This carriage pushes and pulls a syringe plunger; 10 a year. It travels 200 mm along x at up to 150 mm/s.

Heights are from the bed's top, y is from the syringe's axis, and x = 0 is the seat of the nut's flange.

- Two 8 mm rods lie at y = −19, z = 13.6 and 43.6. Their bushes are 12 mm outside and 45 mm long, and are pressed in.
- A ball nut, 18 mm across and 22 mm long, lies at y = 10, z = 28.6. Its flange has two M3 holes on a 26 mm circle, one above the other. It needs grease from the front.
- The plunger clamp sits on top at z = 54.6, with M4 screws at x = −10 and −35, y = −6.
- A front plate seats at y = −30, with M3 screws at x = −11 and −33, z = 23.6.

The plunger, at z = 70.6, pulls with up to 600 N. Keep clear of the bed.

Smooth travel depends on the two rod bores and the nut's seat being true to each other. One block, milled from 6061-T6 and reamed, holds all three, where a built-up carriage would need aligning. It is then anodised with its fits masked.

The plunger pulls 42 mm above the screw, which tips the carriage with 600 × 0.042 = 25 N m. Over the 45 mm length of the bushes that is at least 560 N, shared by two rods. So the block is 45 mm long and supports the bushes over their full length.

It is 60 mm wide and 51.6 mm high, which leaves 3 mm over the bed and 4.6 mm of metal under the lower bush. The nut's bore is 18.1 mm, slightly loose, so the rods guide and the nut only pushes.

A 5 mm hole from the front brings grease to the nut. The front face also has a shallow pocket, 3 mm deep.

CAD program (CadQuery, mm):

```python
"""Station slide. The seat of the nut's flange is at x = 25 here, and the bed's top at z = 381.4; y is from the syringe's axis."""

import cadquery as cq

PITCH = {2.5: 0.45, 3: 0.5, 4: 0.7, 5: 0.8, 6: 1, 8: 1.25, 10: 1.5, 12: 1.75, 16: 2}


def tapped(body, spots, screw, depth):
    """Makes tapped holes from the workplane. A blind thread has its tap drill 3 pitches deeper."""
    pitch = PITCH[screw]
    return (
        body.pushPoints(spots).hole(screw, depth)
        .pushPoints(spots).hole(screw - pitch, depth + 3 * pitch)
    )


BED_Z = 356
BED_T = 25.4
BED_TOP = BED_Z + BED_T
SCREW_AT = (10, 410)
RODS = [(-19, 395), (-19, 425)]
SLIDE_PLATE_SCREWS = [(-8, 405), (14, 405)]
SLIDE_X = (-20, 25)
STATION_TOP = 438
STATION_W = 30
NUT_D = 18
BUSH_D = 12
NUT_SCREWS = [(SCREW_AT[0], SCREW_AT[1] + 13), (SCREW_AT[0], SCREW_AT[1] - 13)]
CLAMP_JAW_SCREWS = [(-10, -6), (15, -6)]

slide_bottom = BED_TOP + 3
slide_top = STATION_TOP - 2

slide = cq.Workplane("XY", origin=(SLIDE_X[0], -STATION_W, slide_bottom)).box(
    SLIDE_X[1] - SLIDE_X[0], 2 * STATION_W, slide_top - slide_bottom, centered=False
)

# nut bore, rod bushes and nut screws
slide = (
    slide.faces(">X").workplane(origin=(0, 0, 0))
    .pushPoints([SCREW_AT]).hole(NUT_D + 0.1)
    .pushPoints(RODS).hole(BUSH_D)
)
slide = tapped(slide, NUT_SCREWS, 3, 8)

# clamp jaw screws
slide = tapped(slide.faces(">Z").workplane(origin=(0, 0, 0)), CLAMP_JAW_SCREWS, 4, 9)

# pocket, slide plate screws and grease hole
pocket = cq.Sketch().push([(3, 417)]).rect(32, 12).reset().vertices().fillet(4)
slide = (
    slide.faces("<Y").workplane(origin=(0, 0, 0))
    .placeSketch(pocket).cutBlind(-3)
)
slide = tapped(slide, SLIDE_PLATE_SCREWS, 3, 6)
slide = slide.pushPoints([(12, 414)]).hole(5, STATION_W + 5)  # takes grease to the nut

result = slide
```
